Between the two lenses of a telescope's image erector, we need something that sets their distance and blocks stray light. Both lenses are 12 mm in diameter and sit in a 12.1 mm bore. Their curved faces look at each other, and each may be touched only at or outside its 10 mm circle. Those two circles must be 41.5 mm apart.

Measured from the front circle, the useful light narrows to 4.6 mm in diameter about 25 mm in. Everything outside that is glare. Elsewhere between the lenses the light needs up to 10 mm. The lens domes stand 1.3 mm (front) and 0.8 mm (rear) in past the circles. A threaded ring presses the stack together lightly. Production is 1,200 a year.

A loose diaphragm between two short tubes would work, but it means three pieces whose length errors add up. One turned C360 piece does both jobs, but it must go in with its longer bore to the front.

The tube is 41.5 mm long and 11.95 mm outside, an easy sliding fit in the 12.1 mm bore. It is bored 10 mm from both ends, so the inner edge of each end meets the curved glass on its 10 mm circle and the domes sit free inside. The wall is just under 1 mm, ample for light clamping.

Between the bores a web 0.8 mm thick is left, starting 25 mm from the front, with a 4.6 mm hole. That is the width of the useful beam at its narrowest, so the hole passes the image and cuts light scattered from the walls. The piece is blackened all over.

The model, in OpenSCAD:

```openscad
// Glare stop.

$fn = 96;

CLEAR_D = 10;
STOP_T = 0.8;
SPACER_D = 11.95;
GLARE_L = 41.5;
GLARE_AT = 25;
GLARE_D = 4.6;

eps = 0.01;

difference() {
    cylinder(d = SPACER_D, h = GLARE_L);

    // clear bore below the stop
    translate([0, 0, -eps])
        cylinder(d = CLEAR_D, h = GLARE_AT + eps);

    // clear bore above the stop
    translate([0, 0, GLARE_AT + STOP_T])
        cylinder(d = CLEAR_D, h = GLARE_L - GLARE_AT - STOP_T + eps);

    // aperture through the stop
    translate([0, 0, GLARE_AT - eps])
        cylinder(d = GLARE_D, h = STOP_T + 2 * eps);
}
```
